This piece closes the front of a small magnetic gripper and clamps its outer pole to the body. Measure from the cover's front plane, on the gripper's axis.

- The body's 30 mm square front face lies at 6 mm. It has four M2.5 threads, 5 mm deep, on a 23 mm square, and a 25.93 mm spigot standing 2.45 mm forward.
- On the spigot lies the pole's flange, 25.93 mm across and 1.58 mm thick. Its 20 mm neck passes out in front.
- A rubber pad rests on the front plane. Two pips, 2 mm across and 0.9 mm high, at 12.5 mm radius toward the grooveless sides, must stop it turning.
- Two opposite sides of the body have switch grooves, 14 mm apart. A 4 mm switch must not slide out forwards.

The pole pushes forward with up to 500 N. Neither the cover nor its fixings may stand ahead of the front plane. Oily sheet, -10 to 60 °C; 3,000 a year.

The cover has to press the pole's flange onto the spigot without play. Flange and spigot together are 4.03 mm high, so I make the seat 4 mm deep and the screws take up 0.03 mm. The seat is 26 mm across, to centre on the spigot.

A 2 mm lip with a 20.2 mm opening holds the flange. In shear, 500 N over π x 26 x 2 mm is about 3 MPa, so 6061-T6 is ample. The piece is milled from square bar and anodised against oil and handling. Seat and outline come from one side; the other side is then faced and drilled.

Four M2.5 socket screws sit in counterbores 2.7 mm deep, so their 2.5 mm heads stay below the pad. Two blind holes, 2.1 mm across and 1.1 mm deep, take the pips and leave 0.9 mm of lip. The outline is 29.8 mm square. Open slots, 2.8 mm wide, follow the switch grooves but are too narrow for a 4 mm switch.

CAD program (FreeCAD, mm):

```python
"""Front cover."""

import FreeCAD as App
import Part
from FreeCAD import Vector

LEAD = 0.3  # lead-in chamfer
THIN_EDGE = 0.15  # broken edge round the outline, front and rear
SIDE = 30
CORNER = 2
PROFILE_R = 0.4
GROOVE_PITCH = 14
BOLT_SQUARE = 23
COVER_SIDE, COVER_T, SLOT_W, SLOT_SINK = 29.8, 6, 2.8, 1.4
SPIGOT_D = 26
LIP_D = 20.2
LIP_T = 2
SCREW_CLEAR, SCREW_SEAT_D, SCREW_SEAT_DEPTH = 2.9, 4.8, 2.7
PIP_R = 12.5
PIP_HOLE_D = 2.1
PIP_HOLE_DEPTH = 1.1


def half_section(*points):
    """The sketch of a round piece, from (diameter, z) corners."""
    corners = [Vector(d / 2, 0, z) for d, z in points]
    return Part.Face(Part.makePolygon(corners + corners[:1]))


def cover_outline():
    a = COVER_SIDE / 2
    b = a - CORNER
    corners = [(a, -b), (a, b), (b, a), (-b, a), (-a, b), (-a, -b), (-b, -a), (b, -a)]
    points = [Vector(x, y, 0) for x, y in corners]
    return Part.Face(Part.makePolygon(points + points[:1]))


cover = cover_outline().extrude(Vector(0, 0, COVER_T))
upright = [e for e in cover.Edges if abs(e.CenterOfMass.z - COVER_T / 2) < 1e-4]
cover = cover.makeFillet(PROFILE_R, upright)
outline_edges = [e for e in cover.Edges if abs(e.CenterOfMass.z - COVER_T / 2) > COVER_T / 2 - 1e-4]
cover = cover.makeChamfer(THIN_EDGE, outline_edges)

# Open slots in line with the switch grooves
for x in (-GROOVE_PITCH / 2, GROOVE_PITCH / 2):
    for side in (-1, 1):
        y = side * SIDE / 2
        slot = Part.makeBox(SLOT_W, 2 * SLOT_SINK, COVER_T, Vector(x - SLOT_W / 2, y - SLOT_SINK, 0))
        slot_end = Part.makeCylinder(SLOT_W / 2, COVER_T, Vector(x, y - side * SLOT_SINK, 0))
        cover = cover.cut(slot.fuse(slot_end))

# Seat for spigot and pole flange, and the lip that clamps the flange
seat = half_section(
    (0, 0),
    (LIP_D, 0),
    (LIP_D, LIP_T - LEAD),
    (LIP_D + 2 * LEAD, LIP_T),
    (SPIGOT_D, LIP_T),
    (SPIGOT_D, COVER_T - LEAD),
    (SPIGOT_D + 2 * LEAD, COVER_T),
    (0, COVER_T),
)
cover = cover.cut(seat.revolve(Vector(0, 0, 0), Vector(0, 0, 1), 360))

for x in (-BOLT_SQUARE / 2, BOLT_SQUARE / 2):
    for y in (-BOLT_SQUARE / 2, BOLT_SQUARE / 2):
        cover = cover.cut(Part.makeCylinder(SCREW_CLEAR / 2, COVER_T, Vector(x, y, 0)))
        cover = cover.cut(Part.makeCylinder(SCREW_SEAT_D / 2, SCREW_SEAT_DEPTH, Vector(x, y, 0)))

# Seats for the pad's pips
for x in (-PIP_R, PIP_R):
    cover = cover.cut(Part.makeCylinder(PIP_HOLE_D / 2, PIP_HOLE_DEPTH, Vector(x, 0, 0)))

result = cover.removeSplitter()
Part.show(result)
```
